Each closed side arm of a salon chair is a padded panel 49 mm thick, and this is the stiff core inside it, needed 1,200 times a year, half for each side of the chair. With y to the rear and z upward from a datum at the seat's underside, the finished arm has its corners at (-85, -20), (180, -20), (232, 275), (-130, 346) and (-130, 90), the last three rounded to 70, 90 and 220 mm, and foam must cover the core's edges. Two steel brackets are clamped to its inner face over 2 mm washers, with M8 screws at y = -30 and 120, z = 32 and 78; somebody pushing the arm's top front corner sideways with 200 N can pull on one screw with about 2 kN, and a cover is stapled to the inner face with 10 mm legs.

The pull of the screws settles the build. A wood screw would work loose in an arm that is pushed every day, so each M8 screw gets a tee nut on the far face. Its 22 mm flange spreads 2 kN over about 300 mm², or 7 MPa on the wood.

Plywood of 18 mm holds the nut's barrel and the staples, and leaves most of the arm's thickness for padding. The router cuts it to the arm's own outline, 14 mm inside it all round, so that foam can wrap the edge and the board still backs the pad nearly everywhere.

The four holes are plain, 10 mm across, and centred at least 38 mm from any edge. With no pocket or countersink on either face, the same board turned over serves the opposite arm. One program cuts all 1,200, and left and right differ only in the face from which the tee nuts are driven.

CAD program (OpenSCAD, mm):

```openscad
// Arm board, drawn flat from the brief's datum: x here is the brief's y, to the rear, and y here is its z, upward.

$fn = 96;

BOARD_T = 18;
BOARD_IN = 14;
TEE_HOLE = 10;
ARM_Z = -20;
// corners, each as x, y and radius
ARM = [[-85, ARM_Z, 0], [180, ARM_Z, 0], [232, 275, 70], [-130, 346, 90], [-130, 90, 220]];
BRACKET_Y = [-30, 120];
BRACKET_ARM_HOLES = [32, 78];
ARM_BOLTS = [for (y = BRACKET_Y, z = BRACKET_ARM_HOLES) [y, z]];

ARC_STEPS = 48;
eps = 0.01;

function xy(c) = [c[0], c[1]];
function unit(v) = v / norm(v);

// points of corner i, set in from the outline by inset; corners run counterclockwise
function corner_points(corners, i, inset) =
    let (
        n = len(corners),
        p = xy(corners[i]),
        r = corners[i][2],
        u = unit(xy(corners[(i + n - 1) % n]) - p),
        v = unit(xy(corners[(i + 1) % n]) - p),
        half = acos(u * v) / 2,
        centre = p + unit(u + v) * max(r, inset) / sin(half),
        start = atan2(u[0], -u[1]),
        turn = 180 - 2 * half
    )
    r > inset
        ? [for (k = [0 : ARC_STEPS])
            let (a = start + turn * k / ARC_STEPS)
            centre + (r - inset) * [cos(a), sin(a)]]
        : [centre];

module board() {
    linear_extrude(BOARD_T)
        polygon([for (i = [0 : len(ARM) - 1]) each corner_points(ARM, i, BOARD_IN)]);
}

difference() {
    board();
    for (p = ARM_BOLTS)
        translate([p[0], p[1], -eps])
            cylinder(d = TEE_HOLE, h = BOARD_T + 2 * eps);
}
```
